- Purpose: a coloured trim piece for a toy robot. It covers the front half of the left shoulder ball's top and runs down the chest as a lapel.
- Datum: x right, y forward, z up, in mm, robot's middle plane at x = 0.
- Shoulder ball: 31 mm across, centre (−43.5, −11.5, 116.5). It turns and must not rub.
- Arm: about 16 wide and 14 high where it leaves the ball. At the forward end of its swing it points along (−0.57, 0.79, −0.22).
- Chest surface beneath: half width 47 at z 97.5, 44 at 110, 37 at 120 and 26 at 125.6; its front lies at y 57, 46, 32 and 20.5.
- Chest panel: polycarbonate, the front part of that surface. Seen from above, its edge runs under the guard through (−32, 3), (−31, 17), (−30, 29) and (−35, 36), then out to the side. The guard is fixed to it for good.
- Back cover: meets the guard on the plane y = −11.5.
- Waist band below: the lower edge runs from z 94 at the side to 95 in front.
- Handling: 30 N from a child's hand, indoors.
- Quantity: 100,000 a year.

Hood and lapel could be two pieces, but the joint would show and add a gluing step. I make them one ABS moulding. It lies aslant in the tool so that both the hood and the lapel draw.

The lapel is a 1.6 mm skin that follows the chest at 0.12 mm, a gap for solvent cement. The panel lies under its inner part only, a strip that seen from above is about 4 mm wide beside the neck and 15 mm on the chest. The cement goes there, and must suit both ABS and polycarbonate.

The hood is part of a sphere, 16 mm inside and 17.7 mm outside in radius. That leaves 0.5 mm round the 15.5 mm ball. It comes to a point over the shoulder.

At the end of its swing the arm would strike the front edge. A 16.4 mm round relief along the arm's direction clears it.

The inner edge is a free curve, from beside the neck down over the chest and back out to the side.

CAD program (CadQuery, mm):

```python
"""Left guard."""

import math
import cadquery as cq

WALL = 1.6
CEMENT = 0.12  # gap for solvent cement
BALL_X = 43.5
BALL_Y = -11.5
BALL_Z = 116.5
SHOULDER_LEAN, ARM_HEADING = 40, 32  # the shoulder axes lean forward; the arms point forward of sideways
CHEST = [(47.3, 60, 90, -50.2, 90, 0), (47.1, 57.2, 97.5, -49.9, 97.5, 0), (46.3, 52.3, 104, -48.6, 105, 0), (44.3, 46.3, 110, -46.8, 112, 0), (41, 39, 115.5, -44.3, 119, 0),
         (36.6, 31.7, 120, -41.3, 125, 0), (31.5, 25.4, 123.6, -37.3, 129.3, 0), (26, 20.5, 125.6, -32, 131.4, 0)]
WIDEST, FRONT_FULL, BACK_FULL = 0.55, 2.1, 2.4
VEST_HEM = [(-56, 92.6), (-22, 93.6), (6, 94.3), (22, 94.6), (36, 95), (62, 95.4)]  # side view
GUARD_EDGE = [(27.5, -16, 131), (28.4, -2, 129.2), (27, 9, 127.3), (20.5, 21.5, 125.5), (15.6, 30.5, 122), (17, 38, 117.5), (21, 44.5, 111.5), (27, 47.8, 105), (35, 44, 99), (42.5, 34.3, 95.8), (49, 20, 92.5)]
HOOD_R, HOOD_LEAN, HOOD_SWEEP, SOCKET_R = 17.7, 8, (15, 3), 16
STROKE, ARM_LEVER = 4.15, 9  # the arm's drive moves the end of a lever, ARM_LEVER long, by STROKE to either side


def sin(angle):
    return math.sin(math.radians(angle))


def cos(angle):
    return math.cos(math.radians(angle))


BALL = (BALL_X, BALL_Y, BALL_Z)
SHOULDER_AXIS = (0, sin(SHOULDER_LEAN), cos(SHOULDER_LEAN))
ARM_SWING = math.degrees(math.asin(STROKE / ARM_LEVER))


def grown(rows, by):
    """Rows moved outward, square to the skin. A flat face closes the last row."""
    out = []
    for k, (a, yf, zf, yr, zr, cleft) in enumerate(rows):
        p, q = rows[max(k - 1, 0)], rows[min(k + 1, len(rows) - 1)]
        front = cq.Vector(q[2] - p[2], p[1] - q[1]).normalized()
        back = cq.Vector(p[4] - q[4], q[3] - p[3]).normalized()
        side = cq.Vector((q[2] + q[4] - p[2] - p[4]) / 2, p[0] - q[0]).normalized()
        if k == len(rows) - 1:
            lid = cq.Vector(zr - zf, yf - yr).normalized()
            front, back = ((n + lid) * (1 / (1 + n.dot(lid))) for n in (front, back))
        rise = by * (front.y + back.y) / 2
        out.append((a + (by - rise * side.y) / side.x, yf + by * front.x, zf + by * front.y, yr + by * back.x, zr + by * back.y, cleft))
    return out


def ring(a, yf, zf, yr, zr, cleft):
    """A section of the torso, from the spine round to the spine."""
    angles = [0, 4, 9, 16, 26, *range(40, 321, 14), 334, 344, 351, 356, 360]
    middle, points = yr + WIDEST * (yf - yr), []

    def place(x, y):
        return cq.Vector(x, y, zr + (zf - zr) * (y - yr) / (yf - yr))

    for angle in angles:
        c, s = -cos(angle), sin(angle)
        n = FRONT_FULL if c > 0 else BACK_FULL
        r = (abs(c) ** n + abs(s) ** n) ** (-1 / n)
        dip = cleft * math.exp(-min(angle, 360 - angle) / 5)
        points.append(place(a * s * r, middle + (yf - middle if c > 0 else middle - yr) * c * r + dip))
    points[-1] = points[0]
    ways = [place(math.radians(a), yr + way * cleft / 5) - place(0, yr) for way in (-1, 1)]
    edge = cq.Edge.makeSpline(points, tangents=ways, parameters=angles, scale=False)
    return cq.Wire.assembleEdges([edge])


def chest(by):
    return cq.Workplane(obj=cq.Solid.makeLoft([ring(*row) for row in grown(CHEST, by)]))


def below(line):
    """All that lies under a line of the side view."""
    return (
        cq.Workplane("YZ", origin=(-70, 0, 0))
        .spline(line)
        .lineTo(line[-1][0], 30)
        .lineTo(line[0][0], 30)
        .close()
        .extrude(140)
    )


def socket(r=SOCKET_R):
    return cq.Workplane("XY", origin=BALL).sphere(r, direct=cq.Vector(1, 0, 0))


def hood():
    """The pointed guard over a shoulder ball."""
    back, front = ((-30 * sin(angle), way * 30 * cos(angle)) for angle, way in zip(HOOD_SWEEP, (-1, 1)))
    rim = (
        cq.Workplane("XY", origin=(0, 0, -30))
        .polyline([back, (0, 0), front, (-30, 30), (-30, -30)])
        .close()
        .extrude(60)
        .rotate((0, 0, 0), (0, 1, 0), HOOD_LEAN)
        .translate(BALL)
    )
    return socket(HOOD_R).intersect(rim)


def vest():
    return chest(CEMENT + WALL).union(hood()).cut(below(VEST_HEM)).cut(socket())


def make_right_guard():
    way = cq.Vector(0.45, 0.55, 0.7).normalized()
    view = cq.Plane(origin=cq.Vector(*GUARD_EDGE[0]) - way * 30, normal=way)

    def flat(p):
        return view.toLocalCoords(cq.Vector(*p)).toTuple()[:2]

    outline = (
        cq.Workplane(view)
        .spline([flat(p) for p in GUARD_EDGE])
        .lineTo(*flat((62, -12, 85)))
        .lineTo(*flat((70, -25, 140)))
        .close()
        .extrude(70)
    )
    quarter = cq.Workplane("XY", origin=(0, BALL_Y, 80)).box(70, 70 - BALL_Y, 70, centered=False)
    # room for the arm at the end of its swing
    arm = (
        cq.Workplane("XZ")
        .circle(16.4 / 2)
        .extrude(-21)
        .rotate((0, 0, 0), (0, 0, 1), ARM_HEADING - 90)
        .rotate((0, 0, 0), SHOULDER_AXIS, ARM_SWING)
        .translate(BALL)
    )
    return vest().intersect(quarter).cut(chest(CEMENT)).intersect(outline).cut(arm)


result = make_right_guard().mirror("YZ")
```
